- Keeps exhaust heat off the right side of a radiator fan's plastic shroud (PP-GF30).
- Datum: the fan's axis and the shroud's seats; x right, y up, z toward the engine.
- The seats are flat out to x 161, then fall away at 14°.
- To be shaded: the fan's throat, 158 mm in radius, up to z 16.
- Two hooks on the shroud, 5 mm wide, at (146, -163.5) and (167, 190). Each has a stem 4.5 mm long in y and reaches 5.5 mm downward over the part. The gap beneath is 1.2 mm, with a crush rib down to 0.6 mm.
- One 4 mm blind rivet at (153.5, -147).
- From 20 to -30 °C the shroud shrinks about 40 millionths per kelvin more than steel.
- 200,000 a year, in road spray.

Sheet steel stands the heat, and galvanised DX51D the spray. At 0.8 mm it fits under the hooks, and their crush ribs pin it. It is blanked from coil, drawn, trimmed and then pierced, so that forming can't pull the holes out of place.

The plate follows the seats and their 14° fall. Its inner edge turns up into a fence 33 mm high, 23 mm at its lowest, so it shades the throat's full height. The fence leans in by 7° to come off the punch, over a bend of 4 mm inside radius. Four beads, 2 mm high on the flat and up to 4.4 mm on the fall, stiffen the long plate, and three of them run on up the fence.

The slots let the sheet drop over the hooks and slide up under them. They leave 1.2 mm below each stem. Over the 337 mm from rivet to upper hook, frost takes 337 x 0.00004 x 50 = 0.7 mm of it.

CAD program (FreeCAD, mm):

```python
"""Heat shield. Here z 0 lies 24 mm below the shroud's flat seats; x and y start from the fan's axis."""

from math import radians, sin, sqrt, tan

import FreeCAD as App
import Part
from FreeCAD import Vector

SHIELD_T, SHIELD_Z, FENCE_Z, FENCE_LEAN, SHIELD_BEND_R = 0.8, 24, 57, 7, 4
FENCE = [(122, 215), (143, 172), (133, 122), (166, 86), (166, -35), (126, -142), (137, -205)]  # the upstanding edge leans in all along
SHIELD_X, SHIELD_Y, CREASE_X, FLANK = 180, (-191, 197), 161, 14
SWAGES_Y, SWAGE_R, SWAGE_RISE = (170, 48, -21, -88), 8, 2
RIVET_AT = (153.5, -147)
RIVET_HOLE = 4.1
SHIELD_LUGS, LUG_W, LUG_REACH, LUG_PLAY = [(146, -163.5), (167, 190)], 5, 5.5, 1.2  # the play lets the shroud shrink in frost


def slope(angle):
    return tan(radians(angle))


def outline(corners, radii):
    """A closed wire around the corners, each rounded to its own radius; 0 leaves a corner sharp."""
    bends = []
    for i, (corner, r) in enumerate(zip(corners, radii)):
        if r == 0:
            bends.append((corner, corner, corner))
            continue
        back = (corners[i - 1] - corner).normalize()
        ahead = (corners[(i + 1) % len(corners)] - corner).normalize()
        half = back.getAngle(ahead) / 2
        middle = corner + (back + ahead).normalize() * (r / sin(half) - r)
        bends.append((corner + back * (r / tan(half)), middle, corner + ahead * (r / tan(half))))
    edges = []
    for i, (start, middle, end) in enumerate(bends):
        if radii[i] > 0:
            edges.append(Part.Arc(start, middle, end).toShape())
        edges.append(Part.LineSegment(end, bends[(i + 1) % len(bends)][0]).toShape())
    return Part.Wire(edges)


def span(x0, x1, y0, y1):
    return [Vector(x0, y0, 0), Vector(x1, y0, 0), Vector(x1, y1, 0), Vector(x0, y1, 0)]


def shield_roof(lift):
    """All that lies under the shield's plate and its falling flank."""
    z, x = SHIELD_Z + lift, CREASE_X + lift * slope(FLANK / 2)
    points = [(90, -10), (x + 50, -10), (x + 50, z - 50 * slope(FLANK)), (x, z), (90, z), (90, -10)]
    profile = Part.makePolygon([Vector(px, 230, pz) for px, pz in points])
    roof = Part.Face(profile).extrude(Vector(0, -460, 0))
    crease = min(roof.Edges, key=lambda e: e.CenterOfMass.distanceToPoint(Vector(x, 0, z)))
    return roof.makeFillet(10 + lift, [crease])


def shield_fence(lift):
    """All that lies behind the upstanding edge, from z = 15 up."""
    corners = [Vector(x, y, 0) for x, y in [(95, FENCE[-1][1]), *FENCE[::-1], (95, FENCE[0][1])]]
    sections = []
    for z in (15, FENCE_Z + 5 + lift):
        offset = lift + (SHIELD_Z - z) * slope(FENCE_LEAN)
        points, radii = [], []
        for before, corner, after in zip([corners[-1], *corners], corners, [*corners[1:], corners[0]]):
            a = (corner - before).normalize()
            b = (after - corner).normalize()
            out = (a + b).cross(Vector(0, 0, 1))
            points.append(corner + out * (offset / (1 + a.dot(b))) + Vector(0, 0, z))
            if FENCE[-1][1] + 1 < corner.y < FENCE[0][1] - 1:
                radii.append(40 + offset if a.cross(b).z > 0 else 40 - offset)
            else:
                radii.append(0)
        sections.append(outline(points, radii))
    return Part.makeLoft(sections, True, True)


def is_foot(edge):
    """Whether an edge runs along the foot of the fence."""
    return (
        edge.BoundBox.ZLength < 5
        and 20 < edge.CenterOfMass.z < 30
        and all(v.X > 110 and abs(v.Y) < 225 for v in edge.Vertexes)
    )


def swage(y, r):
    """A round-ended bar lying along x."""
    x0, x1 = 2 * 145 - (SHIELD_X - 10), SHIELD_X - 10
    k = r / sqrt(2)
    z = SHIELD_Z + SWAGE_RISE - SWAGE_R
    start, end = Vector(x0 - r, y, z), Vector(x1 + r, y, z)
    top0, top1 = Vector(x0, y + r, z), Vector(x1, y + r, z)
    profile = Part.Wire(
        [
            Part.Arc(start, Vector(x0 - k, y + k, z), top0).toShape(),
            Part.LineSegment(top0, top1).toShape(),
            Part.Arc(top1, Vector(x1 + k, y + k, z), end).toShape(),
            Part.LineSegment(end, start).toShape(),
        ]
    )
    return Part.Face(profile).revolve(Vector(0, y, z), Vector(1, 0, 0), 360)


def shield_form(lift):
    """All that lies under the shield, or, lifted by its thickness, under its outer face."""
    form = shield_roof(lift).fuse(shield_fence(lift))
    form = form.makeFillet(SHIELD_BEND_R + SHIELD_T - lift, [e for e in form.Edges if is_foot(e)])
    for y in SWAGES_Y:
        form = form.fuse(swage(y, SWAGE_R + lift))
    for y, (a, b) in zip(SWAGES_Y[1:], (FENCE[3:5], FENCE[3:5], FENCE[4:6])):  # three beads run on up the fence
        along = (Vector(*b, 0) - Vector(*a, 0)).normalize()
        out = Vector(-along.y, along.x, 0)
        root = Vector(*a, SHIELD_Z) + along * ((y - a[1]) / along.y) - out * (SWAGE_R - SWAGE_RISE)
        up = (Vector(0, 0, 1) - out * slope(FENCE_LEAN)).normalize()
        half = FENCE_Z - SHIELD_Z + 3 + lift
        form = form.fuse(Part.makeCylinder(SWAGE_R + lift, 2 * half, root + up * half, up * -1))
    return form


def shield_slots():
    return [span(x - LUG_W / 2 - 0.5, x + LUG_W / 2 + 0.5, y - LUG_PLAY, y + LUG_REACH + 4) for x, y in SHIELD_LUGS]


low, high = SHIELD_Y
rim = [(110, low), (171, low), (SHIELD_X - 2, -150), (SHIELD_X, 0), (SHIELD_X, high), (110, high)]
plan = Part.Face(outline([Vector(x, y, 0) for x, y in rim], [8] * len(rim))).extrude(Vector(0, 0, 2 * FENCE_Z))
for slot in shield_slots():
    plan = plan.cut(Part.Face(outline(slot, [0.8] * 4)).extrude(Vector(0, 0, 2 * FENCE_Z)))
plan = plan.cut(Part.makeCylinder(RIVET_HOLE / 2, 2 * FENCE_Z, Vector(*RIVET_AT, 0)))

crest = [(low - 1, 0), (high + 1, 0), (high + 1, FENCE_Z), (80, FENCE_Z), (20, FENCE_Z - 10), (-30, FENCE_Z - 10), (-90, FENCE_Z), (low - 1, FENCE_Z)]
side = Part.Face(outline([Vector(0, y, z) for y, z in crest], [14] * len(crest))).extrude(Vector(2 * SHIELD_X, 0, 0))

result = shield_form(SHIELD_T).cut(shield_form(0)).common(plan).common(side).removeSplitter()
Part.show(result)
```
